- The front cover of a robot's base is pulled off forward for service. This part is what its two M4 screws hold to.
- Datum: underside of the deck, on the robot's axis, +y forward.
- Cover: the flat back of a groove, its rear face at y = 143, flat to x = ±60. Screws come from the front at x = ±49, 24.5 mm below the deck.
- There is no room for a hand or spanner behind the screws.
- Deck: M4 threads from below at (±24, 126). A cable slot begins at y = 92. The ends of two M6 screws stand 1 mm out of the underside at (±44, 115).
- Load: a person pulls the cover forward with 100 N.
- Indoors, damp cleaning nearby; 2,000 a year.

The screws run level and the deck's threads run upright, so the part is a plain angle with one fold. It is cut from 2.5 mm S235, folded and zinc plated.

The upright leg's front face lies at y = 143, flush against the cover. It is 116 mm wide, so it stays on the flat of the groove and still surrounds both screws. Its 5.4 mm holes take self-clinching M4 nuts, because nobody can hold a loose nut there.

The level leg lies under the deck and ends at y = 119, well clear of the cable slot. The M6 screw ends reach y = 118, which leaves 1 mm, so the leg must not grow longer.

A 100 N pull acts 23 mm below the middle of the level leg and bends the fold with 2.3 N m. Over 116 mm of 2.5 mm sheet the section modulus is 121 mm³, so the stress is 19 MPa.

The part in build123d (millimetres):

```python
"""Drum bracket. Here z = 0 is the floor, and the deck's underside lies at z = 198."""

import math
from build123d import *

SIDES = (1, -1)
WALL = 3
CLEAR = {3: 3.4, 4: 4.5, 5: 5.5, 6: 6.6}  # ISO 273 clearance holes
NUT_HOLE = 5.4
GROOVE_Z0, GROOVE_Z1 = 160, 187  # lidar groove
GROOVE_BACK = [(60, 146), (260, 86)]  # its rear wall in plan
FRONT_SCREWS = [(side * 49, (GROOVE_Z0 + GROOVE_Z1) / 2) for side in SIDES]  # in the back of the groove
DECK_Z = 198
BRACKET_T = 2.5
HANGER_W, HANGER_Y, HANGER_Z0, HANGER_SCREWS = 116, GROOVE_BACK[0][1] - WALL, 164, [(side * 24, 126) for side in SIDES]  # the bracket behind the groove


def facing(y, x=0, z=0):
    """A plane square to y whose normal points outward, away from the robot's axis."""
    return Plane((x, y, z), x_dir=(-math.copysign(1, y), 0, 0), z_dir=(0, math.copysign(1, y), 0))


def strip(points, thickness, plane):
    """The section of a bent sheet whose middle runs through points; bends have one thickness of radius."""
    with BuildSketch(plane) as section:
        with BuildLine():
            FilletPolyline(*points, radius=1.5 * thickness)
        trace(line_width=thickness)
    return section.sketch


t = BRACKET_T
with BuildPart() as bracket:
    extrude(strip([(HANGER_Y - t / 2, HANGER_Z0), (HANGER_Y - t / 2, DECK_Z - t / 2), (HANGER_SCREWS[0][1] - 7, DECK_Z - t / 2)], t, Plane.YZ), amount=HANGER_W / 2, both=True)
    with Locations([facing(HANGER_Y, x, z) for x, z in FRONT_SCREWS]):
        Hole(NUT_HOLE / 2, t)
    with Locations([(x, y, DECK_Z) for x, y in HANGER_SCREWS]):
        Hole(CLEAR[4] / 2, t)

result = bracket.part
```
